In the hand pump of a wheel dolly, a pedal turns this valve 50° anticlockwise to lower the load. Positions run along its bore from the ram port; angles are seen from the mouth.

- Bore: 16 mm, blind at −26 mm, with its mouth at 38.1 mm. A wall just outside keeps the valve in.
- Ram port: 4 mm, in the side of the bore at 0 mm. Drain port: 4 mm, at −22 mm on the same side.
- Pedal up, the ram port is open to the drain. Pedal down, it is shut.
- A hardened 4 mm pin stands on the valve at −14 mm, 90° clockwise from the ports, 1 mm off the bore's axis on the side away from them. Its flat foot starts 5.6 mm from the bore's axis and must rise at least 1.1 mm over the swing, against up to 670 N.
- Drive: a 5 mm thick tang on a 14.3 mm shaft, reaching in to 31 mm, up to 0.5 mm out of line. At mid-swing its width points at the ports.
- Oil at up to 280 bar must not leak out of the mouth. 1,000 a year.

One turned piece does both jobs, a rotary shut-off and a cam.

The inner end, from −26 to −10 mm, is a 12.5 mm eccentric set 1.5 mm off axis. Over 50° it raises the pin 2 × 1.5 × sin 25° = 1.27 mm. Being smaller than the bore, it also leaves a room round it that opens to the drain port.

The rest is 15.98 mm, 0.02 mm under the bore, so it seals by fit. A flat 1.5 mm deep runs from that room to 3 mm, past the ram port. With the pedal up it joins port and drain; after about 35° of swing it has left the port.

An O-ring groove at 24 mm keeps oil from the mouth. The 6 mm slot is 1 mm wider than the tang, which takes up the misalignment. With the two in line it is play, and the valve can lag the pedal by 4.4°. Pedal down, the pin's foot then stands 6.25 + 1.5 × sin 20.6° = 6.78 mm from the axis, still above the 5.6 + 1.1 = 6.7 mm needed, and the flat has still left the port.

The pin rubs under load, so I use 16MnCr5, turned and milled, then case hardened and ground.

The model, in CadQuery:

```python
"""Spool. Z runs along the bore from the ram port to the mouth.
Drawn at mid-swing, with the ports toward +X and the pin toward -Y.
Pedal up: its flat joins the ram port to the drain.
Pedal down: its eccentric has raised the pin, and the flat has left the ram port."""

import cadquery as cq

SEAL_DEEP = 1.65
SEAL_W = 2.65
SPOOL_BORE = 16
SPOOL_FLOOR = -26
SPOOL_IN = -10
SPOOL_OUT = 37.5
SPOOL_SEAL = 24
SPOOL_D, SPOOL_SLOT, FLAT_DEEP, FLAT_L, FLAT_ANGLE, CAM_D, CAM_THROW = SPOOL_BORE - 0.02, 6, 1.5, 13, 40, 12.5, 1.5
TANG_L = 7


def groove(part, z, width, inner, outer):
    """Cuts a ring between two diameters, centred on z."""
    ring = cq.Workplane("XY", origin=(0, 0, z)).circle(outer / 2).circle(inner / 2).extrude(width / 2, both=True)
    return part.cut(ring)


cam = (
    cq.Workplane("XY", origin=(-CAM_THROW, 0, SPOOL_FLOOR))
    .circle(CAM_D / 2)
    .extrude(SPOOL_IN - SPOOL_FLOOR)
    .faces("<Z")
    .chamfer(0.8)
)
part = (
    cq.Workplane("XY", origin=(0, 0, SPOOL_IN))
    .circle(SPOOL_D / 2)
    .extrude(SPOOL_OUT - SPOOL_IN)
    .faces(">Z")
    .chamfer(0.8)
    .union(cam)
)
part = groove(part, SPOOL_SEAL, SEAL_W, SPOOL_BORE - 2 * SEAL_DEEP, 2 * SPOOL_BORE)

flat = (
    cq.Workplane("XY")
    .box(SPOOL_BORE, SPOOL_BORE, FLAT_L, centered=(True, True, False))
    .translate((SPOOL_BORE - FLAT_DEEP, 0, SPOOL_IN))
    .rotate((0, 0, 0), (0, 0, 1), FLAT_ANGLE)
)
slot = (
    cq.Workplane("XY", origin=(0, 0, SPOOL_OUT - TANG_L))
    .box(2 * SPOOL_BORE, SPOOL_SLOT, TANG_L, centered=(True, True, False))
)

result = part.cut(flat).cut(slot)
```
